Sixteen M3 cap screws hold a robot's wrist to its bending reducer. They pass through a cast aluminium cheek, 18 mm thick, and their 5.5 mm heads would otherwise press straight on the casting. Each is tightened to about 3 kN, and the joint sees 56 N m in both directions. I need something under those heads that keeps the aluminium from yielding and the screws from working loose.

The screws stand on a 62 mm circle about the axis, evenly spaced, the first at 11.25°. The machined flat under them extends 38 mm from the axis on its short side. A 24 mm cable moves past about 17 mm above the flat, so nothing may catch it. The screws are 25 mm long and need at least 4 mm of thread in the reducer. Weld dust gets in. 400 robots a year, one joint each.

Directly under a 5.5 mm head with a 3.4 mm hole, 3 kN gives 3000/14.7 = 204 MPa, about where cast aluminium yields. Two millimetres of steel spread that over a circle of nearly 8 mm and bring it to roughly 80 MPa.

Sixteen loose washers would do the same, but they are slow to place inside a wrist and easily dropped. One disc with all sixteen holes goes on in one move. At 70 mm across it reaches past every head and stays 3 mm inside the flat's short side.

It is laser-cut from S235, tumbled so that no edge can cut the cable, and blackened. The holes are 3.4 mm. With 2 mm of disc and 18 mm of cheek, the screws still have 5 mm left for the reducer's thread.

The part in FreeCAD (millimetres):

```python
"""J5 cap."""

import math
import FreeCAD as App
import Part
from FreeCAD import Vector

CLEAR = {3: 3.4, 4: 4.5, 5: 5.5, 6: 6.6, 8: 9, 10: 11, 12: 13.5}


def polar(r, angle):
    return r * math.cos(math.radians(angle)), r * math.sin(math.radians(angle))


def spaced(count, first=0):
    return [first + 360 * k / count for k in range(count)]


def ring(circle, angles):
    """Points on a bolt circle."""
    return [Vector(*polar(circle / 2, a), 0) for a in angles]


J5_OUTPUT_CIRCLE = 62
CAP_D = 70
CAP_T = 2
CAP_HOLES = ring(J5_OUTPUT_CIRCLE, spaced(16, 11.25))

cap = Part.makeCylinder(CAP_D / 2, CAP_T)
cap = cap.cut([Part.makeCylinder(CLEAR[3] / 2, CAP_T + 2, p - Vector(0, 0, 1)) for p in CAP_HOLES])

result = cap
Part.show(result)
```
